This conductor brings one phase, 909 A at 400 V, from a transformer's flexible link to the lower terminal of the main breaker.

Datum: the terminal's rear face, at the middle of its bolts; y to the rear, z up.

- Terminal: 80 mm wide, four M12 bolts on a 40 mm square, put in from the front. Nobody can reach behind.
- Link: lies on the conductor's upper face, four M12 bolts on a 40 mm square round y = 710; that conductor's underside is at z = 511.
- On the way it passes a partition through a slot for an 80 x 6 bar, at y = 265, and a current transformer at y = 145 with the same opening.
- The breaker's upper connections fill y = 0 to 18 above z = 490; keep 50 mm away.
- Neighbouring phases are 125 mm to each side.
- At most 3.5 A/mm2 anywhere; 600 a year.

Partition and current transformer both take an 80 x 6 bar, so I keep that section throughout: 909 / 480 = 1.9 A/mm2 in ETP copper. Neighbouring phases then stand 45 mm apart.

The bar runs level from the link, through partition and transformer, and turns down at y = 90. Dropping straight onto the terminal would cross the breaker's upper connections; here it passes 66 mm behind them. Lower down, two 45° bends bring it forward to lie flat on the terminal. All bends have 8 mm inside radius and lie in one plane, so flat bar can be bent and then drilled.

The link's end has four 13.5 mm holes. At the terminal the four holes are 17 mm, for self-clinching M12 nuts pressed in from behind, so the bolts need only a hand in front. Between two such holes and the edges, (80 - 34) x 6 = 276 mm2 remains: 3.3 A/mm2, the highest in the bar.

The part in FreeCAD (millimetres):

```python
"""Feed bar. From its expansion link through the partition to the main breaker; z = 0 on the underside of its level run. The brief's datum is at y = 80, z = -511 here."""

import FreeCAD as App
import Part
from FreeCAD import Vector


def about(size, middle=0):
    return middle - size / 2, middle + size / 2


def grid(first, second):
    return [(a, b) for a in first for b in second]


BASE, BASE_FLANGE, BASE_T = 125, 65, 6  # channel 125 x 65 x 6
DECK, FLOOR_T = BASE - BASE_T, 3
FLOOR = DECK + FLOOR_T
RAIL = 100
TANK_FLOOR = BASE_FLANGE
TANK_FLOOR_T = 6
SKIRT = 100
FIN_WALL = 930
TANK_IN = TANK_FLOOR + TANK_FLOOR_T
RIM_Z = TANK_IN + SKIRT + FIN_WALL
RIM_T = 10
COVER_Z, COVER_T = RIM_Z + RIM_T + 5, 8
COVER_TOP = COVER_Z + COVER_T
FLAG_TOP = COVER_TOP + 140
BAR = 80
BAR_T = 6
BAR_BEND = 8
LAP_PITCH = 40
CLINCH_NUTS = {10: (14, 17.5, 7.5), 12: (17, 20.5, 8.5)}  # hole, body, height
PAD_Y = (65, 80)
BREAKER_PADS_Z = 850
FEED_Z = DECK + RAIL + FLAG_TOP - FLOOR
FEED_END = 830
FEED_DROP_Y = 170


def bent(points, t, span, radius):
    """A bent strip, from (y, z) points, over a span in x. One face follows the points; the metal lies to their left, or to their right if t is negative."""
    points = [Vector(span[0], y, z) for y, z in points]
    ways = [(b - a).normalize() for a, b in zip(points, points[1:])]
    lefts = [Vector(0, -way.z, way.y) for way in ways]
    start, end = [Part.makeLine(points[k], points[k] + lefts[k] * t) for k in (0, -1)]
    sides = []
    for off in (0, t):
        side = []
        last = points[0] + lefts[0] * off
        for corner, a, b in zip(points[1:], lefts, lefts[1:]):
            reach = max(t, 0) + radius if a.cross(b).x > 0 else min(t, 0) - radius
            centre = corner + (a + b) * (reach / (1 + a.dot(b)))
            arc = [centre + left * (off - reach) for left in (a, (a + b).normalize(), b)]
            side += [Part.makeLine(last, arc[0]), Part.Arc(*arc).toShape()]
            last = arc[2]
        side.append(Part.makeLine(last, points[-1] + lefts[-1] * off))
        sides.append(side)
    face = Part.Face(Part.Wire(sides[0] + [end] + sides[1][::-1] + [start]))
    return face.extrude(Vector(span[1] - span[0], 0, 0))


def lap(x, z):
    """The bolts of a bar joint: four on a square in a bar end 80."""
    return grid(about(LAP_PITCH, x), about(LAP_PITCH, z))


low = BREAKER_PADS_Z - FEED_Z
knee = FEED_DROP_Y - PAD_Y[1] - BAR_T
bar = bent([(FEED_END, 0), (FEED_DROP_Y, 0), (FEED_DROP_Y, low + 50 + knee), (PAD_Y[1] + BAR_T, low + 50), (PAD_Y[1] + BAR_T, low - BAR / 2)], -BAR_T, about(BAR), BAR_BEND)
holes = [Part.makeCylinder(13.5 / 2, BAR_T, Vector(x, y, 0)) for x, y in lap(0, FEED_END - BAR / 2)]
holes += [Part.makeCylinder(CLINCH_NUTS[12][0] / 2, FEED_DROP_Y, Vector(x, 0, z), Vector(0, 1, 0)) for x, z in lap(0, low)]

result = bar.cut(holes)
Part.show(result)
```
